- Hangs under a robot's towing arm, one on each side, and carries the hinge on which the rack clamp tilts.
- Datum: the hinge axis; x to the rear, y up, in mm.
- Above: the arm's steel head, underside at y 100.
- Hinge pin 19.96. The pair's inner faces are 62 apart, and the clamp's bushes run between them.
- A cross plate, 48 high, joins the pair at the front foot; its rear face lies at x -56, from y -76 to -28. It holds a rubber buffer.
- The clamp carries a 10 mm cross pin at x 7, y -42, which sticks out on the left side only. There the part must end the tilt at 5° down and 4° up.
- Room: the chassis ends at x -72; the clamp widens from x 58.
- Load on the pair: 785 N down at x 270, with 550 N forward at y -14 when braking.
- Yearly need: 400.

One flat profile can carry the hinge, the stop and the cross plate, so the cheek is laser-cut from 8 mm S235 and welded to the arm's head. The hinge holes are drilled and reamed to 20 mm once both cheeks are on, so that welding can't put them out of line.

The tilt stop costs nothing extra: a slot 11 mm wide round the clamp's cross pin. The pin moves on a radius of 42.6 mm, and 9° of that is 6.7 mm, so the slot is 16.8 mm long for a 10 mm pin. Both cheeks are cut alike, though the pin reaches only one.

The upright is 55 mm wide, and a toe runs forward at the foot to meet the cross plate. At the weld to the head the pair takes about 278 N m. The tilt stop loads the left cheek alone, so that one is reckoned to take it all: over 4,030 mm³ that is 69 MPa, against a yield of 235 MPa. An 8 mm radius eases the inner corner above the toe.

The model, in build123d:

```python
"""Hanger cheek. Two hang from the yoke. The slot ends the clamp's float. The origin lies on the hinge; x runs to the rear, y up."""

import math
from build123d import *

PIN_D = 20
DIP, RAISE = 5, 4  # degrees by which the clamp floats down and up: 23 and 18 mm at the tube
PIVOT_Y, ARM_AXIS_Z = 575, 88
YOKE_TOP = 245
YOKE_T = 15
YOKE_TAIL = 55
YOKE_Z = YOKE_TOP - YOKE_T
HANGER_T = 8
HANGER_CORNER = 8
HANGER_Z = 54
HANGER_WEB = 48
HINGE_Y = 607
HINGE_Z = 130
STOP_SLOT = 11
BODY_NOSE = 580
BODY_PIN_Y = 614
PITCH_BUFFER = (40, 30, 8, 10)
PITCH_BUFFER_SET = 1
HANGER_Y = BODY_NOSE - PITCH_BUFFER[1] + PITCH_BUFFER_SET

web, tail, foot = HANGER_Y - HINGE_Y, PIVOT_Y + YOKE_TAIL - HINGE_Y, HANGER_Z - HINGE_Z
front, knee, top = PIVOT_Y - HINGE_Y, foot + HANGER_WEB, YOKE_Z - HINGE_Z
pin = Vector(BODY_PIN_Y - HINGE_Y, ARM_AXIS_Z - HINGE_Z)
with BuildPart() as cheek:
    with BuildSketch() as outline:
        Polygon((web, foot), (tail, foot), (tail, top), (front, top), (front, knee), (web, knee), align=None)
        fillet([outline.vertices().sort_by_distance(corner)[0] for corner in ((front, knee, 0), (tail, foot, 0))], HANGER_CORNER)
        Circle(PIN_D / 2, mode=Mode.SUBTRACT)  # reamed in line after welding
        with PolarLocations(pin.length, 1, math.degrees(math.atan2(pin.Y, pin.X)) + (RAISE - DIP) / 2):
            SlotOverall(10 + pin.length * math.radians(DIP + RAISE) + 0.1, STOP_SLOT, rotation=90, mode=Mode.SUBTRACT)  # for the shoulder of 10
    extrude(amount=HANGER_T)

result = cheek.part
```
